The main circuit board of a bait boat needs a housing that keeps drips off it inside the closed hull, 150 times a year. It stands on a flat ABS roof where 135 mm of width and 53 mm of height are free, and that height must also take a flat lid with a 7 mm thick radio receiver on top. Measured from the middle of the 62 x 100 x 1.6 mm board, with its long side across the boat, the board's four screws sit 26.5 mm fore and aft and 45.5 mm to each side; power leads up to 3.4 mm thick arrive from both sides, 8 to 24 mm aft, and small leads from ahead within 31 mm of the middle, all 33 to 38 mm above the roof, and every lead must come off with its plug on.

Drips are the only threat here, so the box need not be sealed. It is printed in ABS and glued to the ABS roof, which saves holes through a wet surface.

Walls of 2 mm enclose 66 x 104 mm, 2 mm more than the board on every side. Four posts hold the board 6.5 mm above the box's floor, which leaves room for its soldered pins and keeps it out of any water there. The box is 43 mm high; a 2 mm lid and the receiver bring it to 52 of the 53 mm.

The leads enter through notches, 13 mm deep and open at the top, so a lead drops in with its plug on and the lid then closes over it. The side notches are 24 mm wide and the fore one 64 mm.

The two bosses for the lid's screws stand outside the end walls, so they take no room from the board.

CAD program (build123d, mm):

```python
"""Electronics box."""

from build123d import *

SIDES = (-1, 1)  # port, starboard
UP = (Align.CENTER, Align.CENTER, Align.MIN)
PILOT = 2.3
BOX = (70, 108, 43)
BOX_WALL = 2
BOARD_LIFT = 8.5
MAIN_HOLES = [(a * 26.5, s * 45.5) for a in SIDES for s in SIDES]
LID_SCREWS = [(0, s * (BOX[1] / 2 + 2.5)) for s in SIDES]
NOTCH_X, NOTCH_Y, NOTCH_H = (5, 29), 32, 13


def block(x, y, z, mode=Mode.ADD):
    """Feature: a box between two values on each axis."""
    with Locations((sum(x) / 2, sum(y) / 2, sum(z) / 2)):
        Box(abs(x[1] - x[0]), abs(y[1] - y[0]), abs(z[1] - z[0]), mode=mode)


def posts(points, d, z, mode=Mode.ADD):
    """Feature: upright cylinders between two heights."""
    with Locations(*[(x, y, min(z)) for x, y in points]):
        Cylinder(d / 2, abs(z[1] - z[0]), align=UP, mode=mode)


def holes(points, d, z):
    """Feature: upright holes between two heights."""
    posts(points, d, z, Mode.SUBTRACT)


with BuildPart() as box:
    with BuildSketch():
        RectangleRounded(BOX[0], BOX[1], 4)
    extrude(amount=BOX[2])
    posts(LID_SCREWS, 7.5, (0, BOX[2]))
    with BuildSketch(Plane.XY.offset(BOX_WALL)):
        RectangleRounded(BOX[0] - 2 * BOX_WALL, BOX[1] - 2 * BOX_WALL, 2)
    extrude(amount=BOX[2], mode=Mode.SUBTRACT)
    posts(MAIN_HOLES, 7, (0, BOARD_LIFT))
    holes(MAIN_HOLES, PILOT, (0, BOARD_LIFT))
    holes(LID_SCREWS, PILOT, (BOX[2] - 9, BOX[2]))
    block(NOTCH_X, (-BOX[1], BOX[1]), (BOX[2] - NOTCH_H, BOX[2]), Mode.SUBTRACT)  # for the power leads
    block((-BOX[0], 0), (-NOTCH_Y, NOTCH_Y), (BOX[2] - NOTCH_H, BOX[2]), Mode.SUBTRACT)  # for the small leads

result = box.part
```
